- Closes the back of an aircraft's outer wing panel, just ahead of the aileron.
- Datum: trailing edge on the chord line; x forward, z up, y out from the aircraft's centreline.
- Bonded between upper and lower skins of PC-ABS, 0.9 thick. At x 84 their inner faces stay at z 19.5 and -2.5 along the whole panel.
- End pieces of the panel reach to y 584 and from y 1,185.
- The aileron's round nose turns up to x 81.2.
- A hinge rib, 3 thick, passes through at y 885 to 888, z 1.5 to 12.5.
- Sun can heat the skins 45 K above the temperature at which they were glued.
- 240 a year: one for each outer panel.

The gap between the skins is constant along the panel, so a plain strip closes it: 600.6 × 21.8 mm. A router cuts it from sheet with no mould and no forming. A laser would char the edges that take the glue, and ABS gives off hydrogen cyanide under the beam.

Heat chooses the material. Over 600 mm and 45 K, PC-ABS grows about 600 × 0.00007 × 45 = 1.9 mm. Plywood or carbon would hardly move and would load the long glue lines, so I use the skins' own plastic.

At 1.5 mm it is thicker than the skins, which gives the glue a wider edge. It stands from x 84 forward and leaves 2.8 mm to the aileron's nose. One slot, 3.15 × 11.15, lets the hinge rib through, with plastic left above and below so that the strip stays in one piece. A 2 mm cutter leaves the slot's corners round, so they are filed square for the rib. The ends stop 0.2 mm short of the panel's end pieces.

CAD program (FreeCAD, mm):

```python
"""Rear web. Closes the outer panel ahead of the aileron; of the skins' own plastic, so that it grows with them

Drawn flat: x runs outward from the middle of the hinge rib (the brief's y 886.5), y is the brief's z, and z runs forward from the brief's x 84.
"""

import math
import FreeCAD as App
import Part
from FreeCAD import Vector

BOND = 0.08
TAB_PLAY = 0.15
JOINT = 572
TIP_JOINT = 1197
PLAN = [(0, 321, 47), (286, 312, 44.5), (572, 303, 42), (700, 298, 41), (800, 289, 40), (900, 277, 38.3),
        (1000, 260, 36), (1100, 239, 33), (1197, 212, 29.3), (1275, 186, 25.6)]  # y, chord, height
SKIN, CREST, WEDGE, BACK_SLOPE, BELLY_SLOPE = 0.9, 0.3, 80, 0.232, 0.03
TENON = 12
RIB_THICK = 3
HINGE_RIB = 885
WEB_X = 84
WEB_THICK = 1.5
HINGE_Z = 7


def between(rows, at):
    """The row at `at`, on curves that pass through the given rows and never overshoot them."""
    k = min(max(sum(r[0] <= at for r in rows) - 1, 0), len(rows) - 2)

    def slope(i, c):
        p, q = ((rows[j + 1][c] - rows[j][c]) / (rows[j + 1][0] - rows[j][0]) for j in (max(i - 1, 0), min(i, len(rows) - 2)))
        return 2 * p * q / (p + q) if p * q > 0 else 0
    h = rows[k + 1][0] - rows[k][0]
    return [blend(rows[k][c], h * slope(k, c), rows[k + 1][c], h * slope(k + 1, c), (at - rows[k][0]) / h) for c in range(1, len(rows[0]))]


def blend(a, rise_a, b, rise_b, t):
    return (1 + 2 * t) * (1 - t) ** 2 * a + t * (1 - t) ** 2 * rise_a + t * t * (3 - 2 * t) * b + t * t * (t - 1) * rise_b


def foil_z(x, chord, high, side):
    """Height of the upper (1) or lower (-1) surface: round nose, straight back, flat underside."""
    back, crest, wedge = max(chord - x, 0), chord * (1 - CREST), min(WEDGE, 0.38 * chord)
    if side < 0:
        return -(SKIN + BELLY_SLOPE * min(1, 0.4 + high / 45) * x) * (1 - math.exp(-back / 14)) ** 0.5
    slope = min(BACK_SLOPE, 1.2 * high / crest)
    if x <= wedge:
        return SKIN + slope * x
    if x <= crest:
        return blend(SKIN + slope * wedge, slope * (crest - wedge), high, 0, (x - wedge) / (crest - wedge))
    round_nose = (1 - (1 - back / (chord - crest)) ** 2) ** 0.5
    return high * round_nose * (0.75 + 0.25 * round_nose)


low, high = (foil_z(WEB_X, *between(PLAN, TIP_JOINT), side) - side * (SKIN + BOND + 0.03) for side in (-1, 1))
first, last = JOINT + TENON + 0.2, TIP_JOINT - TENON - 0.2
web = Part.makeBox(last - first, high - low, WEB_THICK, Vector(first - HINGE_RIB - RIB_THICK / 2, low, 0))
slot_x, slot_y = RIB_THICK + TAB_PLAY, 11 + TAB_PLAY
slot = Part.makeBox(slot_x, slot_y, WEB_THICK + 2, Vector(-slot_x / 2, HINGE_Z - slot_y / 2, -1))

result = web.cut(slot)
Part.show(result)
```
